- Pad between a gripper jaw and the side of a plastic tote's rim. Two pads on each of two jaws clamp the tote.
- Jaw: 4 mm sheet, 220 wide, which can be drilled. Its lower edge is bent inward as a hook, with an inside radius of 4.
- Datum: the hook's upper face. When the jaws close, the rim, 20 mm high, stands 5 to 25 above it; the taught height may be wrong by 8 down or 7 up.
- With the jaws shut, the rim's side is 10 mm from the jaw's inner face.
- Clamping force: 330 N on each pad. The tote is polypropylene and must not be marked.
- Pads are replaced on site with hand tools.
- 1,200 a year.

A pad fills the 10 mm between jaw and rim, so flat bar 10 thick does the job. It is sawn to 28 × 30, drilled, tapped and tumbled. Aluminium is light on a moving jaw and won't rust.

The height of 30 covers the rim's scatter. Placed from 5 to 35 above the hook, the pad stays clear of the 4 mm bend and takes the rim's full 20 mm at the taught height. A rim 8 lower is lifted onto the hook as the jaw closes, and still bears on 15 mm.

At full contact, 330 N spreads over 28 × 20 = 560 mm², or 0.6 MPa; at 15 mm of contact it is 0.8 MPa. Neither marks polypropylene. Tumbling takes the sharp edges off.

Two M5 threads 14 apart go right through. The screws come from the jaw's outside, so nothing stands out toward the tote, and two of them keep the pad from turning.

The part in CadQuery (millimetres):

```python
"""Rim block. It lies on the jaw at z = 0; y = 0 is its top edge, 35 above the hook's upper face, and Y runs down."""

import cadquery as cq

JAW_AT = 210
BLOCK_W = 28
BLOCK_H = 30
TOTE = 400

BLOCK_T = JAW_AT - TOTE / 2
BLOCK_HOLES = [(BLOCK_W / 2 + x, BLOCK_H / 2) for x in (-7, 7)]  # block screws, M5 tapped through

result = (
    cq.Workplane("XY")
    .box(BLOCK_W, BLOCK_H, BLOCK_T, centered=False)
    .faces(">Z")
    .workplane(origin=(0, 0, 0))
    .pushPoints(BLOCK_HOLES)
    .hole(5)
)
```
